Behind a robot's elbow, a small spur pair drives the roll axis. It needs a greased housing that also serves as back plate for the cover over motor and plugs.

Datum: the roll axis on the elbow's rear face, seen from behind, right and up positive. The wheel is on the axis, 75 mm over its teeth; the pinion, 51 mm, is 60 mm below. Both run between 12 and 28 mm from the face. The wheel's shaft needs a 45 × 58 × 7 bearing, free to float 1 mm endwise. The motor's plate closes the gear room at 30 mm. Tooth force is about 160 N.

Elbow: four M6 threads at (±38, 70), (−66, −76), (72, −8); 6 mm dowels at (−70, 0), (70, 20). The 19 mm harness and its plugs pass at (54, −52). The cover's footprint is −88 to 88 by −100 to 88, joined to −230 to −52 by −138 to −16. It is screwed to five posts with M5 studs at (±62, 62), (66, −32), (−206, −114), (−206, −40). The motor's plate has four M5 screws at (±38, 34), (±40, −84) and 6 mm dowels at (±46, 8). An M6 hole in the left edge, 36 mm up and 13 mm from the face, is for the user's cable clip. 400 a year.

Accuracy between bearing and motor matters most, and the load is small. So this is milled from a 30 mm block of 6061, with no casting pattern to pay for.

The gear room is two overlapping pockets, 79 and 55 mm across and 20 mm deep, which leave 2 mm round the teeth. The bearing sits in a seat from the elbow side, 8 mm deep for a 7 mm ring, so it can float. Reamed holes for two dowels in the rear face place the motor's plate and with it the centre distance. Toward the elbow, one dowel enters a round hole and the other a slot, so a small error in their spacing doesn't bind.

A 30 mm hole passes the harness outside the gear room. Two M10 holes in the right edge lead to wheel and pinion for fresh and spent grease. The outline follows the cover. Its left lobe mainly closes the box there, so its middle is milled down to a 6 mm floor, which saves about 0.65 kg.

The part in CadQuery (millimetres):

```python
"""Gear case."""

import math
import cadquery as cq

LEAD = 0.5
RING_SLIP = 0.02
RING_FLOAT = 1  # room beside the sliding ring, where a reducer's own bearing holds the shaft endwise
PITCH = {5: 0.8, 6: 1, 10: 1.5}
TAP_DRILL = {5: 4.2, 6: 5, 10: 8.5}
CLEARANCE = {6: 6.6}
COUNTERBORE = {6: 11}
SLOT_LONGER, SLOT_WIDER = 1.5, 0.02  # a dowel's slot, beyond the dowel's diameter


def tapped(body, plane, places, d, depth):
    """Threaded holes down from a plane, with the tap drill's run-out below the thread."""
    return (
        body.copyWorkplane(cq.Workplane(plane))
        .pushPoints(places).hole(d, depth)
        .pushPoints(places).hole(TAP_DRILL[d], depth + 2 * PITCH[d])
    )


R_MODULE = 1.5
R_PINION_Z = 32
R_WHEEL_Z = 48
GEAR_CASE_T = 30
R_PLATE_T = 12
R_OFFSET = R_MODULE * (R_PINION_Z + R_WHEEL_Z) / 2
GEAR_CASE_SCREWS = [(-38, 70), (38, 70), (-66, -76), (72, -8)]
GEAR_CASE_DOWELS = [(-70, 0), (70, 20)]
HARNESS_HOLE = (54, -52)
REAR_BOX, JUNCTION_BOX = (-88, 88, -100, 88), (-230, -52, -138, -16)  # across and up, seen from behind
REAR_POSTS = [(-62, 62), (62, 62), (66, -32), (-206, -114), (-206, -40)]


def boxed(box, radius):
    u0, u1, v0, v1 = box
    return (
        cq.Workplane("XY")
        .center((u0 + u1) / 2, (v0 + v1) / 2)
        .rect(u1 - u0, v1 - v0)
        .extrude(GEAR_CASE_T)
        .edges("|Z").fillet(radius)
    )


R_BEARING = (45, 58, 7)
R_POCKET = 10
R_PLATE_SCREWS = [(-38, 34), (38, 34), (-40, -84), (40, -84)]
R_PLATE_DOWELS = [(-46, 8), (46, 8)]

TOP = cq.Plane(origin=(0, 0, GEAR_CASE_T), xDir=(1, 0, 0), normal=(0, 0, 1))
GREASE_SIDE = cq.Plane(origin=(REAR_BOX[1], 0, 21), xDir=(0, 1, 0), normal=(1, 0, 0))
CLIP_SIDE = cq.Plane(origin=(REAR_BOX[0], 36, GEAR_CASE_T - 17), xDir=(0, -1, 0), normal=(-1, 0, 0))
R_GREASE = [(22, 0), (-73, 0)]  # inlet at the wheel, outlet at the pinion

# Two rounded boxes, blended where they meet
case = boxed(REAR_BOX, 22).union(boxed(JUNCTION_BOX, 22))
case = case.edges(
    cq.selectors.NearestToPointSelector((REAR_BOX[0], JUNCTION_BOX[3], GEAR_CASE_T / 2))
    + cq.selectors.NearestToPointSelector((JUNCTION_BOX[1], REAR_BOX[2], GEAR_CASE_T / 2))
).fillet(11)

# Gear pockets, shaft bore, harness hole and screws
case = (
    case.copyWorkplane(cq.Workplane(TOP))
    .pushPoints([(0, 0)]).hole(79, GEAR_CASE_T - R_POCKET)
    .pushPoints([(0, -R_OFFSET)]).hole(55, GEAR_CASE_T - R_POCKET)
    .pushPoints([(0, 0)]).hole(53)
    .pushPoints([HARNESS_HOLE]).hole(30)
    .pushPoints(GEAR_CASE_SCREWS).cboreHole(CLEARANCE[6], COUNTERBORE[6], 8)
    .pushPoints(R_PLATE_DOWELS).hole(6, 10)
)

# Junction box pocket
pocket = (
    cq.Workplane("XY", origin=(-142, -77, 6))
    .rect(104, 98)
    .extrude(GEAR_CASE_T - 6)
    .edges("|Z").fillet(12)
)
case = case.cut(pocket)

# Bearing seat, open at the back with a lead-in
seat_r = (R_BEARING[1] + RING_SLIP) / 2
seat_h = R_BEARING[2] + RING_FLOAT
seat = (
    cq.Workplane("XZ")
    .polyline([(0, 0), (seat_r + LEAD, 0), (seat_r, LEAD), (seat_r, seat_h), (0, seat_h)])
    .close()
    .revolve()
)
case = case.cut(seat)

# Dowel hole in the back, and a slot that points at it
(x0, y0), (x1, y1) = GEAR_CASE_DOWELS
dowel_hole = cq.Workplane("XY").center(x0, y0).circle(6 / 2).extrude(8)
dowel_slot = (
    cq.Workplane("XY")
    .rect(6 + SLOT_LONGER, 6 + SLOT_WIDER)
    .extrude(8)
    .edges("|Z").fillet(6 / 2 - 0.1)
    .rotate((0, 0, 0), (0, 0, 1), math.degrees(math.atan2(y1 - y0, x1 - x0)))
    .translate((x1, y1, 0))
)
case = case.cut(dowel_hole).cut(dowel_slot)

# Threads for the plate, the rear posts, the grease ports and a cable clip
case = tapped(case, TOP, R_PLATE_SCREWS, 5, 25 - R_PLATE_T + 2 * PITCH[5])
case = tapped(case, TOP, REAR_POSTS, 5, 10)
case = tapped(case, GREASE_SIDE, R_GREASE, 10, 11).pushPoints(R_GREASE).hole(6, 68)
case = tapped(case, CLIP_SIDE, [(0, 0)], 6, 8 + 2 * PITCH[6])

result = case
```
